- This is the outer part of the floor beam under one column of a packaging machine.
- Datum: the column's front face, y = 0, positive to the rear; heights are from the beam's underside.
- A flat plate, 3 mm thick and 160 mm high, closes the beam's inner side. Plate and beam together are 80 mm wide, like the posts on top.
- Posts stand at y = 0 to 120 and 1,215 to 1,335; lighter ones at 285 to 335 and 897 to 957.
- End plates are welded on at y = -770 and 1,335.
- Two cross ties are bolted to the closing plate at y = -50 and 955, 80 mm up. Each has four M12 cap screws on a 46 mm square, with their heads inside the beam.
- Worst load: a foot at y = -812 pushes up with 5.5 kN.
- 40 a year.

With its closing plate, the beam has to act as a box. I fold one 3 mm S235 blank into a U, 160 mm high, with flanges 77 mm deep that meet the plate. The blank is laser-cut and 2,105 mm long, so each beam needs only two bends and no tooling of its own.

The tie screws can be reached only through the outer wall. A 100 mm hole opposite each tie clears all four heads: the outermost point of a head lies 41.5 mm from the centre.

The front hole is also where the beam bends hard. There the foot's moment is 5.5 kN x 762 mm = 4.2 kN m. The box, less the hole, has a section modulus of 56,700 mm³, which gives 74 MPa. That is about a third of S235's yield.

The part in CadQuery (millimetres):

```python
"""Base channel. z = 0 is the floor, 40 below the beam's underside; x = 0 is the machine's middle, and y is the brief's."""

import cadquery as cq

X_IN, X_OUT = 1040, 1120  # inner and outer face of a side frame
DEPTH = 1335
BASE_Z = (40, 200)
LEG_Y = -770
WALL = 3
LIFTING_Y, LIFTING_Z, LIFTING_D = (-50, 955), 120, 100
BEND = 1.5  # inside radius, in thicknesses

channel = (
    cq.Workplane("XZ", origin=(0, DEPTH, 0))
    .polyline([
        (X_IN + WALL, BASE_Z[0]),
        (X_OUT, BASE_Z[0]),
        (X_OUT, BASE_Z[1]),
        (X_IN + WALL, BASE_Z[1]),
        (X_IN + WALL, BASE_Z[1] - WALL),
        (X_OUT - WALL, BASE_Z[1] - WALL),
        (X_OUT - WALL, BASE_Z[0] + WALL),
        (X_IN + WALL, BASE_Z[0] + WALL),
    ])
    .close()
    .extrude(DEPTH - LEG_Y)
    .edges("|Y").edges(">>X[-2]").fillet(BEND * WALL)
    .edges("|Y").edges(">X").fillet(BEND * WALL + WALL)
)

lifting_holes = (
    cq.Workplane("YZ", origin=(X_OUT - WALL, 0, 0))
    .pushPoints([(y, LIFTING_Z) for y in LIFTING_Y])
    .circle(LIFTING_D / 2)
    .extrude(WALL)
)

result = channel.cut(lifting_holes)
```
